A soldering robot dips its 360 °C tip into this box, where an air jet blows old solder off; the waste must fall into a drawer. Take x from the middle, y from the front, z from the top of the air base that carries the box. That base is 54 wide and reaches y 150.

A 3 mm plate will be welded across the front, from y 0 to 3. The tip comes down at y 33, and nothing may stand above z 100. The drawer is 45.4 wide, slides in from the rear and rests on the box's floor. A magnet of 10 diameter and 8 height at x 0, y 65 has to hold it against the blast. Two M4 screws come up through the base at x 2, y 25 and 105, and end at z 6.4. Flux and hot spatter are constant. Make 300 a year.

The box needs a thick floor and thin walls, so I cut it from 6061 bar, 54 × 60.3, instead of folding sheet. The floor is 8: the M4 screws get 6.4 of thread and end 1.6 below the drawer, and the magnet sits flush in a through hole of 10.1. Walls and roof are 4.

A tunnel 46 wide and 48.3 high runs from end to end and leaves the drawer 0.3 on each side. Its 0.5 corners are too sharp for a cutter at that depth, so a wire cuts the tunnel, and the mill does the rest.

The roof is open only over the tip, 44 wide and back to y 50, with 6 mm corners. Behind that it stays closed and catches what the jet throws rearward. The front end is left plain for the welded plate. Black paint finishes it.

CAD program (FreeCAD, mm):

```python
"""Cleaner box. Here z runs from the underside of the air base, so the brief's z 0 is at 19.05."""

import FreeCAD as App
import Part
from FreeCAD import Vector

CAP_T = 3.04
CLEANER_W = 53.975
CLEANER_L = 150
CLEANER_BASE = 19.05
CLEANER_H = 60.325
CLEANER_WALL = 4
CLEANER_FLOOR = 8
CLEANER_SCREWS = [(2, 25), (2, 105)]
CLEANER_MOUTH = (44, 50)
MAGNET_AT, MAGNET_D = (0, 65), 10


def holes(points, d, depth):
    """Holes up into the floor from the underside; points are x, y."""
    return [Part.makeCylinder(d / 2, depth + 1, Vector(x, y, CLEANER_BASE - 1)) for x, y in points]


CLEANER_TOP = CLEANER_BASE + CLEANER_H

box = Part.makeBox(CLEANER_W, CLEANER_L - CAP_T, CLEANER_H, Vector(-CLEANER_W / 2, CAP_T, CLEANER_BASE))

# Bore, open at both ends
bore_w = CLEANER_W - 2 * CLEANER_WALL
bore = Part.makeBox(
    bore_w,
    CLEANER_L - CAP_T + 2,
    CLEANER_H - CLEANER_WALL - CLEANER_FLOOR,
    Vector(-bore_w / 2, CAP_T - 1, CLEANER_BASE + CLEANER_FLOOR),
)
bore = bore.makeFillet(0.5, [e for e in bore.Edges if e.BoundBox.YLength > 1])
box = box.cut(bore)

# Mouth in the top wall, open toward the cap
mouth = Part.makeBox(
    CLEANER_MOUTH[0],
    2 * CLEANER_MOUTH[1],
    CLEANER_WALL + 2,
    Vector(-CLEANER_MOUTH[0] / 2, -CLEANER_MOUTH[1], CLEANER_TOP - CLEANER_WALL - 1),
)
mouth = mouth.makeFillet(6, [e for e in mouth.Edges if e.BoundBox.ZLength > 1])
box = box.cut(mouth)

# M4 screws and the magnet, through the floor
for hole in holes(CLEANER_SCREWS, 4, CLEANER_FLOOR + 1) + holes([MAGNET_AT], MAGNET_D + 0.1, CLEANER_FLOOR + 1):
    box = box.cut(hole)

result = box.removeSplitter()
Part.show(result)
```
